On the front wall of a tracked chassis's gearbox, a steering shaft 21.95 mm across comes out through a flat pad and turns 10.5 degrees each time the driver steers. The part must stop this shaft from moving endwise by more than about 0.5 mm: the shaft carries a 1.2 mm thick circlip, up to 30.5 mm across when it is sprung on, lying directly on the pad, and an O-ring inside the case already seals the oil. The pad is flat to 28.7 mm from the shaft's axis and has three M6 holes, 10 deep, evenly spaced on a 43 mm circle; a lever swings past 16 mm from the pad. Allow 140 N along the shaft, a tenth of the rod's pull, with mud and hose water outside. We need 400 a year.

The circlip can be trapped between the pad and a plain ring, so the part is a disc turned from C45 bar, drilled and painted.

A recess 31 mm across and 1.5 deep clears the circlip and leaves it 0.3 mm of end play. The shaft turns freely but cannot travel. The 140 N passes from circlip to ring and into three M6 screws, which is a light load for them.

The bore is 22.2 mm, 0.125 mm clear of the shaft all round once the disc is centred. The screws don't centre it: in their 6.6 mm holes it can shift 0.3 mm and rub on the shaft. So the bore is left unpainted, and strips of 0.1 mm shim stand between it and the shaft while the screws are tightened. The bore doesn't guide the shaft, but it keeps coarse grit away from the O-ring behind it.

The disc is 56 mm across, which leaves 3.2 mm of metal outside the 6.6 mm screw holes and stays on the pad. At 10 mm thick, with 4 mm screw heads, it stands 14 mm high and clears the lever by 2 mm.

The model, in build123d:

```python
"""Shaft gland."""

import math
from collections import namedtuple
from build123d import *

Turned = namedtuple("Turned", "outer inner", defaults=[()])  # (diameter, z) points, z rising


def polar(radius, angle, centre=(0, 0)):
    return centre[0] + radius * math.cos(math.radians(angle)), centre[1] + radius * math.sin(math.radians(angle))


def ring(radius, count, start=0, centre=(0, 0)):
    return [polar(radius, start + 360 * k / count, centre) for k in range(count)]


def stepped(start, *runs, lead=0.5, bore=False):
    """Outline of runs (diameter, end), with a lead-in chamfer on each outer corner but those of narrow grooves."""
    way, points = -1 if bore else 1, []
    starts = [start, *(end for _, end in runs)]
    for k, (d, end) in enumerate(runs):
        for j, z, inward in ((k - 1, starts[k], 1), (k + 1, end, -1)):
            drop, long = (way * (d - runs[j][0]), runs[j][1] - starts[j]) if 0 <= j < len(runs) else (d, d)
            if long > 3.5 and drop > 0.1:
                cut = 2 * lead if drop > 2 * lead + 1.2 else drop
                points += [(d - way * cut, z), (d, z + inward * max(cut / 2, lead))][::inward]
            else:
                points.append((d, z))
    return [p for p, before in zip(points, [None, *points]) if not before or math.dist(p, before) > 1e-6]


def bored(start, *runs, lead=0.5):
    return stepped(start, *runs, lead=lead, bore=True)


def half_section(shape):
    """The face that a turned shape is revolved from."""
    inner = list(shape.inner) or [(0, shape.outer[0][1]), (0, shape.outer[-1][1])]
    if inner[0][1] > shape.outer[0][1]:
        inner.insert(0, (0, shape.outer[0][1]))
    if inner[-1][1] < shape.outer[-1][1]:
        inner.append((0, shape.outer[-1][1]))
    return Face(Wire.make_polygon([(d / 2, 0, z) for d, z in [*shape.outer, *inner[::-1]]]))


CLEAR = {6: 6.6, 8: 9, 10: 11, 12: 13.5, 20: 22}  # clearance holes for screws
GLAND_D = 56
GLAND_THICK = 10
GLAND_BOLTS = ring(21.5, 3, 90)
FORK_BORE = 22
GLAND = Turned(stepped(0, (GLAND_D, GLAND_THICK)), bored(0, (31, 1.5), (FORK_BORE + 0.2, GLAND_THICK)))

with BuildPart() as gland:
    revolve(half_section(GLAND), Axis.Z)
    with Locations(*GLAND_BOLTS):
        Hole(CLEAR[6] / 2)

result = gland.part
```
